A tightening spindle must carry its type, serial number and ratings where a fitter can read them. The only free place is a round steel sleeve near its front.

- The sleeve is 36 mm outside and 22.5 mm long, with a 1 mm wall.
- It has two 1.4 mm holes for drive rivets, 4.5 mm behind its front edge. They lie 35 degrees to each side of the middle of the free side.
- A block covers the opposite side; about 260 degrees of the sleeve stay free.
- Another spindle may stand close by, so the plate may stand at most 1 mm above the sleeve.
- The text needs at least 30 × 15 mm.

It must stay readable after years of oil mist and wiping. Make 300 a year, each with its own number.

Text of 30 × 15 mm fits a plate 20 mm long that wraps 120 degrees of the sleeve, 37.7 mm along its inner face. That leaves 1.5 mm of sleeve in front and 1 mm behind.

The sheet is 0.5 mm aluminium 5052, half the height allowed. This alloy rolls to an 18 mm radius without cracking, and anodising protects its face. The blank is cut by laser, which needs no die for 300 a year, then rolled and tumbled to take off sharp edges.

The program draws the face blank. Once tumbled, the plate is anodised clear. It then turns on a 36 mm mandrel while a short-pulse fibre laser marks type, ratings and its own number dark beneath the clear layer, where wiping can't reach them. The text lies behind the rivets' 2.6 mm heads, which leave 20 - 3 - 1.3 = 15.7 mm for its 15 mm.

Two 1.8 mm holes lie 3 mm from the front edge, over the sleeve's 1.4 mm ones. The extra 0.4 mm takes up small errors in rolling, and the rivets' heads still cover the holes. The heads are 0.9 mm high, so they reach 0.5 + 0.9 = 1.4 mm above the sleeve, more than the plate itself may. They still can't touch another spindle: at that angle the flanges in front of the sleeve and behind it stand 1.8 mm above it.

The part in build123d (millimetres):

```python
"""Name plate. z runs rearward from its front edge, 1.5 mm behind the sleeve's; the middle of the free side lies at 180 degrees.

Z_NAME_PLATE and Z_RIVET count from the spindle's mounting face, 22 mm in front of the sleeve.
"""

import math
from build123d import *

def polar(radius, *angles, about=(0, 0)):
    return [(about[0] + radius * math.cos(math.radians(a)), about[1] + radius * math.sin(math.radians(a))) for a in angles]


LEAD = 0.3  # lead-in at holes, seats and spigots
SLEEVE_D = 36
NAME_PLATE_THICK, NAME_PLATE_LENGTH, NAME_PLATE_ARC, Z_NAME_PLATE = 0.5, 20, 120, 23.5
RIVET_HOLE = 1.4
RIVET_ANGLES = (145, 215)
Z_RIVET = 26.5
UP = (Align.CENTER, Align.CENTER, Align.MIN)


def from_outside(radius, z, *angles):
    return [Plane((x, y, z), (0, 0, 1), (-x, -y, 0)) for x, y in polar(radius, *angles)]


def hole(mouths, d, depth, lead=LEAD):
    """Holes with a lead-in; each mouth is a plane whose normal points into the metal."""
    with Locations(*mouths):
        Cylinder(d / 2, depth, align=UP, mode=Mode.SUBTRACT)
        if lead:
            Cone(d / 2 + lead, d / 2, lead, align=UP, mode=Mode.SUBTRACT)


with BuildPart() as plate:
    Cylinder(SLEEVE_D / 2 + NAME_PLATE_THICK, NAME_PLATE_LENGTH, align=UP)
    Cylinder(SLEEVE_D / 2, NAME_PLATE_LENGTH, align=UP, mode=Mode.SUBTRACT)
    with BuildSketch():
        Polygon((0, 0), *polar(SLEEVE_D, 180 - NAME_PLATE_ARC / 2, 180, 180 + NAME_PLATE_ARC / 2), align=None)
    extrude(amount=NAME_PLATE_LENGTH, mode=Mode.INTERSECT)
    hole(from_outside(SLEEVE_D / 2 + 1, Z_RIVET - Z_NAME_PLATE, *RIVET_ANGLES), RIVET_HOLE + 0.4, 2, 0)

result = plate.part
```
